- Turns wire by up to 25 degrees on its way from a reel.
- Runs on a fixed spindle, 9.94 mm, between two cheeks 64 mm apart.
- Bearings: two oil-soaked bronze bushes, 10 x 13 mm and 10 mm long.
- Wire: soft bare or insulated, 1.2 to 5 mm, at up to 2 m/s. It must not be scratched or stained.
- Two upright rollers stand beside it, their surfaces 19 mm from its axis.
- Load: a few newtons; 130 N when the wire snags.
- Place: indoors, sometimes damp.
- Quantity: 200 a year.

Soft wire picks up rust and flakes of plating, so the surface has to be clean metal all through: stainless 304, polished. Tube of 16 x 2 mm is light, so the wire spins it up easily, and it leaves 11 mm to the upright rollers.

Each end is bored to 12.96 mm, 9.5 mm deep, which holds a bush by a light press. The bush stands out 0.5 mm, so bronze and not the tube's edge rubs on the cheek. With a tube of 62.5 mm the bushes measure 63.5 mm overall, which leaves 0.5 mm of end play between the cheeks.

The tube is sawn, then bored at both ends. Chamfers of 0.5 mm take the sharp edge off the ends.

CAD program (CadQuery, mm):

```python
"""Lying roller."""

import cadquery as cq

THIN = 2
EDGE = 0.5  # chamfer on turned ends
FORK_W = 68
ROLL_D = 16
ROLL_BORE = 12
ROLL_SEAT = 12.96
BUSH_L = 10
BUSH_OUT = 0.5
LYING_L = FORK_W - 2 * THIN


def roll_length(spindle):
    return spindle - 2 * BUSH_OUT - 0.5


spindle = LYING_L

length = roll_length(spindle)
roller = (
    cq.Workplane("XY")
    .circle(ROLL_D / 2)
    .extrude(length)
    .faces("<Z or >Z")
    .edges()
    .chamfer(EDGE)
    .faces("<Z")
    .workplane()
    .cboreHole(ROLL_BORE, ROLL_SEAT, BUSH_L - BUSH_OUT)
    .faces(">Z")
    .workplane()
    .cboreHole(ROLL_BORE, ROLL_SEAT, BUSH_L - BUSH_OUT)
)

result = roller
```
